The terminal box on top of our alternator reaches further back than the frame that carries it. I need a support for its rear corner, one on each side, 1,000 a year.

Take the middle of the first post as zero along the shaft, and measure heights and widths from the shaft axis. Two steel posts, 30 mm square, stand at 0 and 105 mm. Their outer faces are 225 mm out and their tops 325 mm up, level with the underside of the box floor. The floor's M10 x 20 screw comes down at 330 mm, 235 mm out, through 3 mm of sheet and a 2 mm washer. The box's rear wall is at 370 mm.

Below, a round cover of 314 mm radius starts at 138 mm and must slide off to the rear.

The corner carries a quarter of 55 kg; at the 2 g of a transport shock that is 270 N. The engine shakes it at 25 Hz, and the air may be damp.

The screw sits 210 mm behind the last post, and nothing may stand on the cover below. That makes this a cantilever from the two posts.

I use 20 x 40 mm flat bar of S235, sawn to 365 mm and set on edge. It starts flush with the first post's front and lies along the outer faces of both, so the pair, 105 mm apart, takes the moment. It is welded to them and painted with the frame.

At the last post the stress is 270 N x 210 / (20 x 40²/6) = 11 MPa. Stiffness matters more than strength under a shaking box: on edge the bar sags about 0.04 mm under that load, and laid flat it would sag four times as much. Its lower corner stays 49 mm clear of the cover.

The M10 thread is 20 mm deep, where the screw enters by 15 mm. It is drilled and tapped after welding, so that it meets the floor's hole even if the bar has pulled.

The model, in FreeCAD:

```python
"""Box bearer.

x = 0 is the bar's front end, 15 ahead of the first post's middle; y = 0 is the middle of its thickness, 235 out from the shaft axis; z = 0 is its top, 325 above the axis.
POST_XS, BEARER_X and BEARER_BOLT_X count along the shaft from the engine flange: there the bar's two posts stand at 940 and 1045, and the post at 775 does not touch it.
"""

import FreeCAD as App
import Part
from FreeCAD import Vector

THREADS = {3: (0.5, 2.5), 5: (0.8, 4.2), 6: (1, 5), 8: (1.25, 6.8), 10: (1.5, 8.5), 12: (1.75, 10.2), 20: (2.5, 17.5)}  # ISO 261 pitch, tap drill
FLOOR_BOLT_M = 10
POST_W = 30
POST_XS = (775, 940, 1045)
POST_THREAD_L, POST_HOLE_L = 20, 26
BEARER_T, BEARER_H, BEARER_L, BEARER_BOLT_X = 20, 40, 365, 1270
BEARER_X = POST_XS[1] - POST_W / 2


def drill(piece, places, d, depth):
    """Holes into the piece, against each place's z."""
    return piece.cut([Part.makeCylinder(d / 2, depth, Vector(x, y, z - depth)) for x, y, z in places])


def tap(piece, places, size, length, depth=None):
    """Threads, drawn at their major diameter; in a blind hole the tap drill goes on to that depth."""
    piece = drill(piece, places, size, length)
    if depth:
        piece = drill(piece, places, THREADS[size][1], depth)
    return piece


p = Part.makeBox(BEARER_L, BEARER_T, BEARER_H, Vector(0, -BEARER_T / 2, -BEARER_H))
p = tap(p, [(BEARER_BOLT_X - BEARER_X, 0, 0)], FLOOR_BOLT_M, POST_THREAD_L, POST_HOLE_L)

result = p
Part.show(result)
```
